A robot arm stands on a round pedestal, a shell 720 mm outside with an 8 mm wall between two flat 25 mm plates, but its foot bolts sit on an 800 mm circle, 40 mm outside that wall. We need a stiffener that ties wall and plate together 8° either side of the four diagonals, under the bolts at the top, which end in pads on the plate, and again at the bottom; each of the upper ones takes up to 18 kN, up or down, at the bolt circle. The plates reach at least 125 mm beyond the wall there, the weld between wall and plate must run on unbroken, and 320 are needed a year.

The load sits 40 mm off the wall, so this is a short bracket: 18 kN x 40 mm is 0.72 kN m. I make it a flat triangle of 15 mm S235, laser-cut and welded in, 110 mm along the plate and 240 mm up the wall. Bending at the wall is then about 5 MPa, so the depth is there for stiffness.

The 110 mm foot passes well beyond the bolt circle, so the plate is backed on both sides of the bolt. The inner corner is cut off by 10 x 10 mm, which lets the ring weld between wall and plate pass underneath. The two tips are blunt, 18 mm high at the toe and 16 mm wide at the top, because a sharp tip would melt away before the weld could be carried round it. The same piece serves top and bottom, turned over.

The part in build123d (millimetres):

```python
"""Pedestal gusset."""

import math
from build123d import *

GUSSET_W = 110
GUSSET_H = 240
GUSSET_T = 15


def way(side):
    """The unit vector of "+X" to "-Z"."""
    return Vector(*((side[1] == a) * int(side[0] + "1") for a in "XYZ"))


def across(side, level):
    """The sketch plane square to the side's axis, at this level along it; its x and y run along the other two axes, in their order."""
    return {"X": Plane.YZ.offset(level), "Y": Plane.XZ.offset(-level), "Z": Plane.XY.offset(level)}[side[-1]]


def belt(circles, inset=0):
    """An outline of arcs and tangents, anticlockwise round circles (u, v, r); r = 0 is a corner, r < 0 a hollow."""
    rounds = [(Vector(u, v), r - inset) for u, v, r in circles]
    if len(rounds) == 1:
        return Face(Wire.make_circle(rounds[0][1], Plane(rounds[0][0])))
    normals, edges = [], []
    for (a, ra), (b, rb) in zip(rounds, rounds[1:] + rounds[:1]):
        along, lean = (b - a).normalized(), (ra - rb) / (b - a).length
        normals.append(along * lean + Vector(along.Y, -along.X) * math.sqrt(1 - lean * lean))
    for k, (a, r) in enumerate(rounds):
        (b, rb), before, after = rounds[(k + 1) % len(rounds)], normals[k - 1], normals[k]
        if abs(r) > 1e-6 and (before - after).length > 1e-6:
            sweep = math.degrees(math.atan2(before.cross(after).Z, before.dot(after))) % math.copysign(360, r)
            edges.append(Edge.make_three_point_arc(a + before * r, a + before.rotate(Axis.Z, sweep / 2) * r, a + after * r))
        edges.append(Edge.make_line(a + after * r, b + after * rb))
    return Face(Wire(edges))


axis = "Y"
outline = [(0, 10, 0), (10, 0, 0), (GUSSET_W, 0, 0), (GUSSET_W, 18, 0), (16, GUSSET_H, 0), (0, GUSSET_H, 0)]
thickness = GUSSET_T
windows = ()

with BuildPart() as part:
    with BuildSketch(across(axis, 0)):
        add(belt(outline))
        for window in windows:
            add(belt(window), mode=Mode.SUBTRACT)
    extrude(amount=thickness, dir=way("+" + axis))

result = part.part
```
